On a bobbin holder, each spool-holding foot sits in a ring of spring wire. This part closes the foot's outer side, so that the ring cannot slip off. Datum: the plane where it touches the ring, with the foot on the positive side.

- Ring: 1.2 mm wire round a hub 11 mm across.
- The hub's end face lies at +0.1 mm. It has a central bore, reamed to 4.00 mm, 3 mm deep, with a 0.3 mm countersink.
- The foot's other lip is 13.2 mm across; the two should look like one piece.
- The spool's thrust goes into that other lip, so this part sees only finger pressure and knocks.
- Fingers and thread touch it.
- It is exposed to damp and acetone, and is never taken off again.
- 10,000 a year, two per tool.

With almost no working load, a plain press fit is enough, and it leaves no screw or glue to show. The cap is turned from stainless 304 bar and polished.

Its spigot is 4.04 mm across, 0.04 mm over the bore, with a 0.3 mm chamfer to start it straight. It is 2.8 mm long. The bore's reamed part ends 3.1 mm from the datum, so 0.3 mm stays free and the lip comes to rest on the wire, not the spigot on the floor.

The lip is 13.2 mm across to match the foot's, and 1.2 mm thick. Both its edges are rounded by 0.4 mm, so neither fingers nor thread catch. The joint with the foot ends up inside the groove, where the wire hides nearly all of it.

The part in CadQuery (millimetres):

```python
"""Cap. The face that bears on the wire ring on z = 0, spigot up."""

import cadquery as cq

FOOT_D = 13.2
DISC_T = 3.6
FOOT_EDGE_R = 0.4
SPIGOT_D, SPIGOT_L, SPIGOT_LEAD = 4.04, 2.8, 0.3  # pressed into the foot's 4.00 bore, 0.01 tight at the least
WIRE_D = 1.2
LIP_T = (DISC_T - WIRE_D) / 2

cap = (
    cq.Workplane("XY")
    .circle(FOOT_D / 2)
    .extrude(-LIP_T)
    .edges("%CIRCLE")
    .fillet(FOOT_EDGE_R)
    .faces(">Z")
    .workplane()
    .circle(SPIGOT_D / 2)
    .extrude(SPIGOT_L)
    .faces(">Z")
    .edges()
    .chamfer(SPIGOT_LEAD)
)

result = cap
```
